The encoder and circuit board at the back of a servo motor need a lid that keeps coolant out to IP65 and carries the signal socket. Measure rearward from the face it sits on.

A round spigot for a 98 bore stands 5 proud of that face and carries an O-ring. Four M4 threads lie on a 116 circle at the diagonals. Inside, a 72 mm board and its plugs reach 20 high, and a loop of leads reaches 30 high within 27 of the axis. The M12 socket sits on the axis. It needs a 16.2 hole and flat seats for its flange outside and its 19 mm nut inside.

Two hose fittings screw into the same face at (-69, -26) and (-26, -69); leave 12 mm round each axis. The lid comes off for service. We build 2,000 a year.

A thin closed cup with ears is a die casting, here in A380 with walls of 2.5 to 3.4 mm and draft of at least 1.5° outside and 2° inside. The metal enters through a central sprue, and the socket's 16.2 hole then removes the sprue mark.

The cup is 36 high. That leaves 33.5 inside, enough for the loop of leads. It steps in to 78 mm across for its last 14 mm, where only the leads and the socket need room. The end is flat inside and out for the socket's flange and nut.

A cast bore isn't true enough for an O-ring, so the 98 seat is turned, 6 deep, with a lead-in that keeps the ring from being cut. Four ears, 4 thick and 6 in radius, put the screws outside the seal. The rim is about 52 in radius, which leaves 22 mm to the axes of the hose fittings.

The part in build123d (millimetres):

```python
"""Encoder cover. z runs rearward from the flange face at the motor's front, so the face that the cover sits on is at z = 262 (SHIELD_END)."""

import math
from functools import cache
from build123d import *

SHIELD_END = 262
COVER_END = 298
DIE_DRAFT = 1.5
LEAD_IN = 0.5
DIAGONALS = (45, 135, 225, 315)
SPIGOT_L = 5
M4_CLEAR = 4.5
COVER_SPIGOT_D = 98
COVER_WALL = 2.5
COVER_STEP = 284
COVER_TOP_D = 78
COVER_PCD = 116
COVER_EAR_R, COVER_EAR_T = 6, 4
SOCKET_HOLE = 16.2  # for an M12 panel socket
FLIP = Rot(180, 0, 0)


def polar(radius, angle):
    return radius * math.cos(math.radians(angle)), radius * math.sin(math.radians(angle))


def on_circle(diameter, angles):
    return [polar(diameter / 2, a) for a in angles]


def slope(degrees):
    return math.tan(math.radians(degrees))


def lathed(points):
    """The solid that an outline of (radius, z) gives about z."""
    with BuildPart() as body:
        with BuildSketch(Plane.XZ):
            with BuildLine():
                Polyline(*points, close=True)
            make_face()
        revolve(axis=Axis.Z)
    return body.part


def drill(places, diameter, depth, point=False):
    """Holes that run from each place against its z; with point they end in a drill's cone."""
    r = diameter / 2
    tool = lathed([(0, 0), (r, 0), (r, -depth), (0, -depth - point * r / slope(59))])
    return [place * tool for place in places]


def facing(points, station, way):
    """Places on a face at that station which looks to the rear (1) or to the front (-1)."""
    return [Pos(x, y, station) * (FLIP if way < 0 else Rot()) for x, y in points]


COVER_SCREWS = on_circle(COVER_PCD, DIAGONALS)


@cache
def cover_casting(stock=0.0):
    """The encoder cover as cast, with stock on its rim."""
    rim, top, w = COVER_SPIGOT_D / 2 + COVER_WALL + 0.3, COVER_TOP_D / 2, COVER_WALL
    mouth, inside = SHIELD_END - stock, COVER_SPIGOT_D / 2 - 0.4
    with BuildPart() as cover:
        add(lathed([(0, mouth), (rim + stock * slope(DIE_DRAFT), mouth), (rim - (COVER_STEP - SHIELD_END) * slope(DIE_DRAFT), COVER_STEP), (top + 0.5, COVER_STEP), (top, COVER_END), (0, COVER_END)]))
        fillet([e for e in cover.edges().filter_by(GeomType.CIRCLE) if e.arc_center.Z > mouth + 1], 3)
        with BuildSketch(Plane.XY.offset(mouth)):
            with PolarLocations(COVER_PCD / 2 - COVER_EAR_R, 4, 45):
                SlotCenterToCenter(2 * COVER_EAR_R, 2 * COVER_EAR_R + 2 * stock * slope(3))
        extrude(amount=COVER_EAR_T + stock, taper=3)
        with BuildPart(mode=Mode.SUBTRACT) as room:
            add(lathed([(0, mouth), (inside + stock * slope(2), mouth), (inside - (COVER_STEP - w - SHIELD_END) * slope(2), COVER_STEP - w), (top - w + 0.5, COVER_STEP - w), (top - w - 0.2, COVER_END - w), (0, COVER_END - w)]))
            fillet([e for e in room.edges().filter_by(GeomType.CIRCLE) if e.arc_center.Z > mouth + 1], 1.5)
    return cover.part


@cache
def make_encoder_cover():
    seat = COVER_SPIGOT_D / 2
    with BuildPart() as cover:
        add(cover_casting())
        add(lathed([(0, SHIELD_END), (seat + LEAD_IN, SHIELD_END), (seat, SHIELD_END + 2 * LEAD_IN), (seat, SHIELD_END + SPIGOT_L + 1), (0, SHIELD_END + SPIGOT_L + 1)]), mode=Mode.SUBTRACT)
        add(drill(facing(COVER_SCREWS, SHIELD_END, -1), M4_CLEAR, COVER_EAR_T + 1) + drill(facing([(0, 0)], COVER_END, 1), SOCKET_HOLE, COVER_WALL + 1), mode=Mode.SUBTRACT)
    return cover.part


result = make_encoder_cover()
```
